The nose of a small survey aeroplane is open on top so that crews can reach tank, batteries and camera, and this part closes it. The datum is the rear seam on the centre line, where a fixed strip begins. The opening runs 376 mm forward. The fuselage is 160 mm wide as far as about 75 mm ahead, then narrows to 109 mm at the front. The side walls' top edges, which carry the part, follow a curve of about 2,100 mm radius that drops 42 mm toward the nose. Receptacles for 4 mm quarter-turn studs lie 14 mm ahead, 66 mm either side, and 321 mm ahead, 48.5 mm either side. A thin cord of the parachute's bridle runs from the strip over the opening's right rear corner and leaves the edge about 40 mm ahead. In flight, suction is about 26 N in all. There is rain, sun and petrol about. Sixty aeroplanes are built a year.

Since the walls curve in one direction only, a flat sheet can follow them. I use 3 mm plywood, laser-cut, curved over a form and painted against fuel and weather. At a radius of 2,100 mm the outer ply is strained by only 1.5 / 2,100 = 0.07%, so the sheet takes the shape without cracking. A moulded cover would need a tool for a part that sheet already makes.

The cover lies on top of the walls and runs out to their outer faces, so it needs no rebate and its edge can be gripped. Four 4.5 mm holes take the studs, half a millimetre over size to allow for the bending. With 26 N of suction each stud holds about 7 N. The rear edge stops 0.2 mm short of the seam's middle, which leaves a narrow gap for paint. No other opening is cut in it, so it lifts off with nothing to unplug. As drawn, though, the bridle's cord runs straight across the right rear corner for about 40 mm and would catch it. I therefore ask the bridle's designer to lead it over the fixed strip's right edge at least 5 mm behind the seam, and from there forward on the wing's root, close against the fuselage's side. At the seam the wing's top lies 3.8 mm below the cover's underside, and further ahead the gap grows, so the 2.5 mm cord passes below the cover with 1.3 mm to spare. A piece of tape from strip to wing, also behind the seam, keeps the cord from drawing straight again, and peels off if the canopy pulls. The cover's corner stays whole, but it lifts freely only with the cord led this way.

The part in CadQuery (millimetres):

```python
"""Top cover. Over tank, batteries and camera; no lead crosses it.
X runs to the right, Y forward, Z up. The origin lies on the centre line, 229 mm behind the rear seam and 46.5 mm below the cover's top face there."""

from math import asin, atan2, cos, sin, tan
import cadquery as cq

LEFT, RIGHT = -1, 1
SIDES = (LEFT, RIGHT)
GLUE = 0.1
CLEAR = {2.2: 2.5, 2.5: 2.9, 3: 3.4, 4: 4.5, 5: 5.5, 6: 6.6, 8: 9, 12: 13}  # clearance holes
PLY = 3
NOSE_Y = 605
HALF_WIDTH = 80
TOP_Z = 47
TOP = ((NOSE_Y, 4), (390, TOP_Z, 2100))
PLAN = ((NOSE_Y, 54.5), (330, HALF_WIDTH, 600))
DOUBLER_Y = (-30, 298)
SEAM_Y, SEAM_GAP = 229, 0.4  # between fixed strip and top cover
COVER_STUD_Y = (551, 243)
COVER_STUD_D = 4
BLOCK_W = 16


def rounding(corners):
    """The slope of the nose stretch, and the centre of the arc that levels it out."""
    (nose, low), (y, high, radius) = corners
    slope = atan2(high - low, nose - y)
    return slope, (y - radius * tan(slope / 2), high - radius)


def on_arc(centre, radius, angle):
    return centre[0] + radius * sin(angle), centre[1] + radius * cos(angle)


top_slope, top_centre = rounding(TOP)
top_radius = TOP[1][2]
plan_slope, plan_centre = rounding(PLAN)
plan_radius = PLAN[1][2]


def cover_block(side, y):
    """The middle of a cover block's top face."""
    yaw = plan_slope if y > PLAN[1][0] else 0
    half = min(HALF_WIDTH, PLAN[0][1] + (NOSE_Y - y) * tan(plan_slope))
    inset = PLY * (2 if DOUBLER_Y[0] < y < DOUBLER_Y[1] else 1) + BLOCK_W / 2
    block_x, block_y = side * (half - inset * cos(yaw)), y - inset * sin(yaw)
    pitch = asin((block_y - top_centre[0]) / (top_radius - PLY))
    height = on_arc(top_centre, top_radius - PLY, pitch)[1]
    return cq.Plane(
        origin=(block_x, block_y, height - GLUE),
        xDir=(side * cos(yaw), sin(yaw), 0),
        normal=(-side * sin(yaw) * sin(pitch), cos(yaw) * sin(pitch), cos(pitch)),
    )


# The sheet's section, its rear end square to the top face
rear_angle = asin((SEAM_Y + SEAM_GAP / 2 - top_centre[0]) / top_radius)
middle_angle = (top_slope + rear_angle) / 2
inner_radius = top_radius - PLY
skin = (
    cq.Workplane("YZ")
    .moveTo(*TOP[0])
    .lineTo(*on_arc(top_centre, top_radius, top_slope))
    .threePointArc(
        on_arc(top_centre, top_radius, middle_angle),
        on_arc(top_centre, top_radius, rear_angle),
    )
    .lineTo(*on_arc(top_centre, inner_radius, rear_angle))
    .threePointArc(
        on_arc(top_centre, inner_radius, middle_angle),
        on_arc(top_centre, inner_radius, top_slope),
    )
    .lineTo(TOP[0][0] - PLY * sin(top_slope), TOP[0][1] - PLY * cos(top_slope))
    .close()
    .extrude(100, both=True)
)

# The fuselage seen from above
arc_middle_y, arc_middle_x = on_arc(plan_centre, plan_radius, plan_slope / 2)
arc_end_y, arc_end_x = on_arc(plan_centre, plan_radius, plan_slope)
plan_view = (
    cq.Workplane("XY")
    .moveTo(0, SEAM_Y - 5)
    .lineTo(HALF_WIDTH, SEAM_Y - 5)
    .lineTo(HALF_WIDTH, plan_centre[0])
    .threePointArc((arc_middle_x, arc_middle_y), (arc_end_x, arc_end_y))
    .lineTo(PLAN[0][1] - 5 * tan(plan_slope), NOSE_Y + 5)
    .lineTo(0, NOSE_Y + 5)
    .mirrorY()
    .extrude(TOP_Z)
)

result = skin.intersect(plan_view)
for y in COVER_STUD_Y:
    for side in SIDES:
        hole = (
            cq.Workplane(cover_block(side, y))
            .circle(CLEAR[COVER_STUD_D] / 2)
            .extrude(2 * PLY, both=True)
        )
        result = result.cut(hole)
```
